Each suction foot has two spiral hoses of 28 mm bore, and every hose end needs a tail to hold it on a thin wall, which makes 1,600 tails a year. The walls, whose outer face is the datum, have a 25 mm hole and are 2 mm thick on the beam and 1.5 mm on the pads; on the pads the face is flat for only about 25 mm across and then rounds away at 4.5 mm radius. A clamp with a 9 mm band grips the hose. The air is at up to 550 mbar of vacuum, the hose is pushed on by hand and flexes as the pads move, and alkaline foam is used for cleaning.

One tail for both walls keeps the variety down, so it is made for the thinner one. It is turned from 304 hollow bar and welded on.

A pilot of 24.8 mm, 1.5 mm long, centres it in the hole without standing out of the thinner wall. A 29 mm foot, 2.5 mm high, stops the hose short of the weld. On the pads the foot overhangs the flat by 2 mm a side, where the face has dropped by about 0.5 mm; the weld fills that.

The stem is 28 mm, the hose's own bore. A barb of 28.8 mm near the end stretches the hose a little, and the tip narrows to 27 mm so the hose starts by hand. Between foot and barb, 21.5 mm of plain stem takes the 9 mm band with room to spare. The total length is 30 mm above the wall.

The bore is 23 mm, which leaves 2.5 mm of wall under the clamp and 415 mm² for air.

The model, in build123d:

```python
"""Spigot. Hose tail with a lead-in, a barb, and a foot that stops the hose; its pilot sits in the wall that it is welded to."""

from build123d import *

PILOT_PLAY = 0.2  # round a pilot that is welded in
SPIGOT_D = 28
SPIGOT_FOOT = 29
SPIGOT_LENGTH = 30
SPIGOT_BORE, SPIGOT_HOLE, SPIGOT_PILOT_H, BARB_D, BARB_LENGTH = 23, 25, 1.5, 28.8, 5
HOSE_GAP = 2.5
SPIGOT_OUTSIDE = [(SPIGOT_FOOT / 2, 0), (SPIGOT_FOOT / 2, HOSE_GAP), (SPIGOT_D / 2, HOSE_GAP), (SPIGOT_D / 2, SPIGOT_LENGTH - BARB_LENGTH - 1),
                  (BARB_D / 2, SPIGOT_LENGTH - BARB_LENGTH), (BARB_D / 2, SPIGOT_LENGTH - 3), (SPIGOT_D / 2 - 0.5, SPIGOT_LENGTH)]

pilot = (SPIGOT_HOLE - PILOT_PLAY) / 2
with BuildPart() as spigot:
    with BuildSketch(Plane.XZ):
        Polygon((SPIGOT_BORE / 2, -SPIGOT_PILOT_H), (pilot, -SPIGOT_PILOT_H), (pilot, 0), *SPIGOT_OUTSIDE, (SPIGOT_BORE / 2, SPIGOT_LENGTH), align=None)
    revolve(axis=Axis.Z)

result = spigot.part
```
